- Main body of a rainproof camera ball that tilts in a yoke. Datum: its centre, x rearward, y along the tilt axis, z up.
- Yoke: inner radius 62, with a 1 mm liner on it, arms at y = ±56, with 38 mm covers. Its 2 mm stop pin, on radius 16.5 about the tilt axis, reaches in to y = -53.5.
- Tilt motor inside at y = 51: 48 mm across, M2 threads on radius 16.5 at -30, 90 and 210 degrees (from +x towards +z). Its 27 mm flange points out.
- Bearing hub at y = -51: 44 mm, threads at 60, 150 and 240 degrees, 2 mm stop pins at 39 and -99.
- Cameras look towards -x at z = 21 and -22, through windows 30 and 36 mm across, 2 mm thick. Their plate lies at x = 26, screwed at y = ±22, z = ±31.
- Rear cap meets it at x = 31: O-ring 92 x 2, six M2 screws on an 86 mm circle.
- Complete ball: 0.66 kg. 60 a year.

A thin ball with seats facing five ways and webs inside is hard to reach with a cutter, and 60 a year pay for no mould. Sintered PA12, painted, makes it in one piece. The radius is 60 mm and the general wall 2 mm, with flats at y = ±55 that pass the yoke by 1 mm. A recess in each flat, 38 mm across and 2 mm deep, takes the screw heads and clears the yoke's stop pin by 0.5 mm.

Motor and hub sit in 3 mm deep sockets, 0.8 mm oversize, bedded in sealant. Each window lies on its own facet, tilted 22 degrees. That is square to the ball's radius at the camera's height, so the flat cuts evenly into the sphere. A ledge behind each window carries the bond.

The rear face has a groove 1.5 mm deep for the 2 mm O-ring, a squeeze of 0.5 mm. The screw bosses lie inside the ring, so their heads need sealing washers. Four short webs carry the camera plate. Bosses and webs have 3 mm holes for heat-set M2 inserts, as threads cut in nylon would wear.

The part in CadQuery (millimetres):

```python
"""Ball front shell. The body of the ball, with the seats for both hubs and the windows, four short webs for the camera plate, and a rim with the O-ring's groove."""

import math
import cadquery as cq

CLEAR = {2: 2.2, 3: 3.4, 4: 4.5}  # clearance holes by thread
HOUSING_D = 48
FLANGE_D = 27
FRONT_R = 16.5
FRONT_ANGLES = (60, 180, 300)
TILT_FACE = 51
TILT_CAP_D = 38
BALL_R, BALL_WALL, BALL_FLAT, HUB_WALL, HUB_SOCKET = 60, 2, 55, 2, 3
BALL_SEAM_X, BALL_MOUTH, BALL_RIM, BALL_BOSS = 31, 89, 4, 7
BALL_SCREW_R, BALL_SCREW_COUNT = 43, 6  # evenly spaced, so that the rim presses the O-ring all round
BALL_SEAL = (92, 2)
BALL_GROOVE = (2.7, 1.5)
FACET, FACET_ANGLE, FACET_WALL, WINDOWS, WINDOW_T = 54.5, 22, 3.5, (30, 36), 2  # thermal window above, daylight window below
IDLER_D = 44
IDLER_ANGLES = (120, 210, 300)
TILT_STOPS = (-39, 99)
HUB_PIN_OUT = 4
CAMERA_PLATE_X, PILLARS, PILLAR_L = 26, [(y, z) for y in (-22, 22) for z in (-31, 31)], 12


def polar(r, angle):
    """The point r along a ray at this angle."""
    return (r * math.cos(math.radians(angle)), r * math.sin(math.radians(angle)))


def ring_of(r, count=4, start=45):
    return [polar(r, start + 360 * k / count) for k in range(count)]


def bar(sketch, a, b, width):
    """A round-ended strip from a to b."""
    angle = math.degrees(math.atan2(b[1] - a[1], b[0] - a[0]))
    return sketch.moveTo((a[0] + b[0]) / 2, (a[1] + b[1]) / 2).slot2D(math.dist(a, b) + width, width, angle)


FACETS = [cq.Plane((0, 0, 0), (0, 1, 0), (-math.cos(math.radians(a)), 0, math.sin(math.radians(a)))) for a in (FACET_ANGLE, -FACET_ANGLE)]
# z points into the ball
TILT_HOUSING = cq.Plane((0, TILT_FACE, 0), (0, 0, -1), (0, -1, 0))  # turned so that the encoder's plugs lie between the cameras
IDLER_SIDE = cq.Plane((0, -TILT_FACE, 0), (1, 0, 0), (0, 1, 0))
BALL_SCREWS = ring_of(BALL_SCREW_R, BALL_SCREW_COUNT, 180 / BALL_SCREW_COUNT)


def ball(r, flat, facet):
    solid = cq.Workplane("XZ").sphere(r).intersect(cq.Workplane("XY").box(2 * r + 2, 2 * flat, 2 * r + 2))
    for plane in FACETS:
        solid = solid.cut(cq.Workplane(plane).workplane(offset=facet).rect(4 * r, 4 * r).extrude(r))
    return solid


def ribbed_bosses(x, points, width, depth):
    """Bosses at these points, each joined to the ball's wall by a web."""
    sketch = cq.Workplane("YZ", origin=(x, 0, 0))
    for y, z in points:
        reach = BALL_R / math.hypot(y, z)
        sketch = bar(sketch, (y, z), (y * reach, z * reach), width)
    return sketch.extrude(-depth)


seam = cq.Workplane("YZ", origin=(BALL_SEAM_X, 0, 0))
camera_plate = cq.Workplane("YZ", origin=(CAMERA_PLATE_X, 0, 0))

inside = (
    seam.circle(BALL_R).circle(BALL_MOUTH / 2).extrude(-BALL_RIM)
    .union(ribbed_bosses(BALL_SEAM_X, BALL_SCREWS, BALL_BOSS, BALL_BOSS + 0.5))
    .union(ribbed_bosses(CAMERA_PLATE_X, PILLARS, BALL_BOSS, PILLAR_L))
)
cavity = ball(BALL_R - BALL_WALL, TILT_FACE - HUB_SOCKET, FACET - FACET_WALL).cut(inside)

shell = (
    ball(BALL_R, BALL_FLAT, FACET)
    .cut(cavity)
    .cut(cq.Workplane("YZ", origin=(BALL_SEAM_X, 0, 0)).rect(4 * BALL_R, 4 * BALL_R).extrude(BALL_R))
)
groove = (
    cq.Workplane("YZ", origin=(BALL_SEAM_X, 0, 0))
    .circle(BALL_SEAL[0] / 2 + BALL_GROOVE[0])
    .circle(BALL_SEAL[0] / 2)
    .extrude(-BALL_GROOVE[1])
)
shell = shell.cut(groove)
shell = shell.cut(cq.Workplane("XZ").circle((FLANGE_D + 1) / 2).extrude(BALL_R, both=True))

for side, hub, angles in ((TILT_HOUSING, HOUSING_D, FRONT_ANGLES), (IDLER_SIDE, IDLER_D, IDLER_ANGLES)):
    cap = cq.Workplane(side).workplane(offset=-HUB_WALL).circle(TILT_CAP_D / 2).extrude(-3)
    socket = cq.Workplane(side).circle((hub + 0.8) / 2).extrude(HUB_SOCKET)  # the hubs are bedded here in sealant
    screws = cq.Workplane(side).pushPoints([polar(FRONT_R, a) for a in angles]).circle(CLEAR[2] / 2 + 0.1).extrude(-HUB_WALL)
    shell = shell.cut(cap).cut(socket).cut(screws)

hub_pins = cq.Workplane(IDLER_SIDE).pushPoints([polar(FRONT_R, a) for a in TILT_STOPS]).circle(1.4).extrude(-HUB_PIN_OUT)
shell = shell.cut(hub_pins)

for plane, d in zip(FACETS, WINDOWS):
    seat = cq.Workplane(plane).workplane(offset=FACET).circle((d + 0.4) / 2).extrude(-(WINDOW_T + 0.3))
    opening = cq.Workplane(plane).workplane(offset=FACET).circle((d - 4) / 2).extrude(-(FACET_WALL + 0.5))
    shell = shell.cut(seat).cut(opening)

# for heat-set inserts M2
for x, points in ((CAMERA_PLATE_X, PILLARS), (BALL_SEAM_X, BALL_SCREWS)):
    shell = shell.cut(cq.Workplane("YZ", origin=(x, 0, 0)).pushPoints(points).circle(3 / 2).extrude(-6))

result = shell
```
